Where one joint of a welding robot's arm turns on its neighbour, an open seam would let in grinding grit. This part fills the seam.

- The turning body ends in a flat face, 143 to 152 mm across. Opposite it is the fixed body's flat rim, 139 to 152 mm across.
- The faces stand 1.0 mm apart, and 0.85 mm at the tightest.
- A 138 mm cylinder on the joint's axis stands 0.8 mm into the gap from the fixed rim. It is open at one end until the two bodies are joined.
- Nothing may stand out past 152 mm.
- The joint turns at up to 120°/s. Its own bearing carries all loads.
- The aluminium faces must not be scored, and nobody will grease the seam.
- 600 a year.

The seam needs a filler that can rub on aluminium without grease. Acetal does that, and at 120°/s the outer edge moves at only 0.16 m/s.

The ring is 0.8 mm thick, so 0.05 mm of play is left when the gap is at its tightest and the ring doesn't become a thrust bearing. Stock sheet can run 0.05 mm over, which would use that play up, so each sheet is measured before cutting and none over 0.82 mm is used. Its bore is 138.4 mm, 0.2 mm clear of the cylinder all round. At 150.6 mm outside it lies 0.7 mm inside the bodies' edge while it is centred. Sliding aside takes 0.2 mm of that, and because acetal grows more than aluminium, a joint that is 30 °C warmer takes up to 0.4 mm more. That leaves 0.1 mm inside the 152 mm limit, where a ring of 151.6 mm would stand out by 0.4 mm. The band is 6.1 mm wide, but the turning face covers only its outer 3.8 mm. That is the length of the narrow path that keeps grit out; it is no pressure seal.

It is a plain flat shape, so it is laser-cut from sheet without a tool. It needs no split, because it slips over the cylinder's open end before the bodies are joined.

The part in CadQuery (millimetres):

```python
"""Large sliding ring."""

import cadquery as cq

SLIDING_RING = 0.8

D = 152  # across the seams
SOCKET_BORE = 138

result = (
    cq.Workplane("XY")
    .circle(D / 2 - 0.7)  # room to slide aside, and to grow when warm
    .circle(SOCKET_BORE / 2 + 0.2)
    .extrude(SLIDING_RING)
)
```
